A vacuum lift tube hangs from a trolley by this piece, which stays with the trolley while the tube turns below it without end; it carries 1.3 kN and also leads suction and compressed air down into the tube. Heights count from the top face of the 50 x 80 x 16 mm ball bearing that it holds: a 55 mm shaft seal runs from 8 to 16 mm up, the seal's housing, which turns with the tube, ends at 17 mm, and a 12 mm bolt at 132 mm passes the trolley's 12.7 mm plate, whose edge lies 18 mm below the bolt. At 70 mm a suction spigot with a 13 mm long M36 x 1.5 thread enters from one side, and an M14 union for an 8 mm air line a quarter turn away; the line must reach a rotary union on the axis below. Twenty are needed a year.

Bearing seat and seal track must run true to each other, so the spindle is turned from 6061 bar in one chucking. Fork and ports are milled afterwards.

The spindle is hollow, 40 mm in bore, so suction passes around the air line on its way down the axis. The bearing sits on 50 mm against the 55 mm seal track. Below it, a groove of 47 mm takes a circlip that carries the load. The wall there is 3.5 mm: 1,300 N over 478 mm² is under 3 MPa.

The 90 mm body starts at 19 mm, 2 mm clear of the seal's housing. At the top is a fork, 50 mm wide, with a 13.2 mm slot for the trolley's plate. The slot's floor lies 4 mm below the plate's edge, so the body can swing on its bolt and the load hangs plumb.

A flat at the hose port seats the spigot and leaves 16 mm of wall for its 13 mm thread. A smaller flat seats the air union.

The model, in FreeCAD:

```python
"""Swivel body."""

import FreeCAD as App
import Part
from FreeCAD import Vector

SNUG = {12: 12.2}  # for bolts that carry across their shank
BULKHEAD_D = 14
BEARING = (50, 80, 16)
SEAL = (55, 72, 8)
SWIVEL_D, SWIVEL_FROM, SWIVEL_TOP, SWIVEL_END, SWIVEL_BORE, SWIVEL_BORE_TOP = 90, 19, 150, -24, 40, 92
SWIVEL_GROOVE, SWIVEL_SLOT = 47, 2.15  # DIN 471, 50 x 2
HOSE_PORT_Z, HOSE_FACE, HOSE_FACE_H = 70, 36, 56
FORK_W = 50
FORK_SLOT = 13.2
FORK_DEPTH = 40
FORK_BOLT_Z = 132
FEED_FACE, FEED_FACE_D = 42, 26  # the air line enters the spindle and runs down its axis to the rotary union
FINE = 36
X, Y, Z = Vector(1, 0, 0), Vector(0, 1, 0), Vector(0, 0, 1)


def half_section(points):
    """A face from (diameter, height) corners; a third number chamfers that corner."""
    corners, out = [Vector(p[0] / 2, 0, p[1]) for p in points], []
    for k, (corner, point) in enumerate(zip(corners, points)):
        if len(point) > 2:
            for n in (corners[k - 1], corners[(k + 1) % len(corners)]):
                out.append(corner + (n - corner).normalize() * point[2])
        else:
            out.append(corner)
    return Part.Face(Part.makePolygon(out + [out[0]]))


groove = -BEARING[2] - SWIVEL_SLOT
profile = half_section([
    (0, SWIVEL_BORE_TOP), (SWIVEL_BORE, SWIVEL_BORE_TOP), (SWIVEL_BORE, SWIVEL_END), (BEARING[0], SWIVEL_END, 1), (BEARING[0], groove), (SWIVEL_GROOVE, groove),
    (SWIVEL_GROOVE, -BEARING[2]), (BEARING[0], -BEARING[2]), (BEARING[0], 0), (SEAL[0], 0, 0.8), (SEAL[0], SWIVEL_FROM), (SWIVEL_D, SWIVEL_FROM, 1),
    (SWIVEL_D, SWIVEL_TOP, 1), (0, SWIVEL_TOP)])
swivel = profile.revolve(Vector(0, 0, 0), Z, 360)

# Fork
fork_z = SWIVEL_TOP - FORK_DEPTH
swivel = swivel.cut(Part.makeBox(2 * SWIVEL_D, FORK_SLOT, 2 * FORK_DEPTH, Vector(-SWIVEL_D, -FORK_SLOT / 2, fork_z)))
for y in (-FORK_W / 2 - SWIVEL_D, FORK_W / 2):
    swivel = swivel.cut(Part.makeBox(2 * SWIVEL_D, SWIVEL_D, 2 * FORK_DEPTH, Vector(-SWIVEL_D, y, fork_z)))
swivel = swivel.cut(Part.makeCylinder(SNUG[12] / 2, SWIVEL_D, Vector(0, -SWIVEL_D / 2, FORK_BOLT_Z), Y))

# Hose port
swivel = swivel.cut(Part.makeBox(2 * SWIVEL_D, SWIVEL_D, HOSE_FACE_H, Vector(-SWIVEL_D, HOSE_FACE, HOSE_PORT_Z - HOSE_FACE_H / 2)))
swivel = swivel.cut(Part.makeCylinder(FINE / 2, HOSE_FACE, Vector(0, 6, HOSE_PORT_Z), Y))

# Air feed
feed = Vector(-SWIVEL_D, 0, HOSE_PORT_Z)
swivel = swivel.cut(Part.makeCylinder(FEED_FACE_D / 2, SWIVEL_D - FEED_FACE, feed, X))
swivel = swivel.cut(Part.makeCylinder(BULKHEAD_D / 2, SWIVEL_D - FINE / 2, feed, X))

result = swivel.removeSplitter()
Part.show(result)
```
